Fixed counter-face for the friction disc of a servo motor's holding brake. Datum: the friction face.

- Friction ring: 58 to 77 mm across, pressed on with 517 N. This part takes 6 N m of brake torque.
- The disc has a turning boss, 55 mm across, that passes through this part and must not touch it.
- Three collars, 7 mm across, carry the part from behind on an 85 mm circle at 60°, 180° and 300°. M3 screws run through them into the magnet body.
- Three M4 cap screws, with heads 7 mm across, must go in from the front on the same circle at 90°, 210° and 330°, once the brake is assembled.
- Motor leads cross 6 mm in front of the datum.
- The surrounding bore is 115 mm.

The yearly number is 5,000.

The leads pass close by, so nothing may stand out in front. I take a flat disc 2.9 mm thick with countersunk M3 screws, whose heads lie flush. The countersinks are 1.7 mm deep and leave 1.2 mm of full hole beneath.

Each collar supports 517/3 = 172 N. The collars stand 74 mm apart, so the ring between them sees a bending moment of about 172 × 74/8 = 1,590 N mm. Even beside a screw notch, where 10 mm of width is left, that makes only 113 MPa.

DC01 is blanked in a press tool, countersunk, then ground on both sides, since the disc needs a flat face to bear evenly. Nickel keeps rust from gluing disc and plate together during long standstills.

The bore is 57 mm and leaves 1 mm all round the boss. The outside is 93.5 mm, enough to surround the screws. Three edge notches, 8 mm wide, let the M4 heads and their key pass.

CAD program (build123d, mm):

```python
"""Brake plate. z = 0 is the countersunk front; the friction face, the brief's datum, lies at z = PLATE_T. Angles run anticlockwise as seen on the friction face."""

from math import cos, radians, sin
from build123d import *

BRAKE_D = 93.5
BRAKE_PCD = 85
PLATE_T = 2.9
PLATE_BORE_D = 57
BRAKE_MOUNT_ANGLE = 90
SPACER_ANGLE = 60
CLEAR = {3: 3.4, 4: 4.5}
SINK_D = {3: 6.72, 4: 8.96}


def polar(r, angle):
    return r * cos(radians(angle)), r * sin(radians(angle))


def circle_of(d, count, start):
    return [polar(d / 2, start + 360 * k / count) for k in range(count)]


def section(points):
    """A half section through the axis, from (radius, z) corners."""
    with BuildSketch(Plane.XZ) as sketch:
        Polygon(*points, align=None)
    return sketch.sketch


def inside_of(profile):
    """The room inside a bored profile."""
    return section([(0, profile[0][1]), *profile, (0, profile[-1][1])])


def facing_front(z):
    return Plane(origin=(0, 0, z), x_dir=(1, 0, 0), z_dir=(0, 0, -1))


def on_front(z, points):
    return [Pos(x, y, 0) * facing_front(z).location for x, y in points]


def hole_tool(profile):
    """A hole below z = 0, from (radius, depth) corners."""
    with BuildPart() as hole:
        revolve(inside_of([(r, -depth) for r, depth in profile]), Axis.Z)
    return hole.part


def countersunk(d, depth):
    return hole_tool([(SINK_D[d] / 2, 0), (CLEAR[d] / 2, (SINK_D[d] - CLEAR[d]) / 2), (CLEAR[d] / 2, depth)])


def cut(tool, places):
    with Locations(*places):
        add(tool, mode=Mode.SUBTRACT)


SPACER_HOLES = circle_of(BRAKE_PCD, 3, SPACER_ANGLE)
ACCESS_NOTCHES = [(BRAKE_MOUNT_ANGLE + 120 * k, 8) for k in range(3)]


def notched_disc(bore_d, notches):
    with BuildSketch() as sketch:
        Circle(BRAKE_D / 2)
        Circle(bore_d / 2, mode=Mode.SUBTRACT)
        for angle, width in notches:
            with PolarLocations(BRAKE_PCD / 2 + 3, 1, angle):
                SlotCenterToCenter(6, width, mode=Mode.SUBTRACT)
    return sketch.sketch


with BuildPart() as part:
    extrude(notched_disc(PLATE_BORE_D, ACCESS_NOTCHES), amount=PLATE_T)
    cut(countersunk(3, PLATE_T), on_front(0, SPACER_HOLES))

result = part.part
```
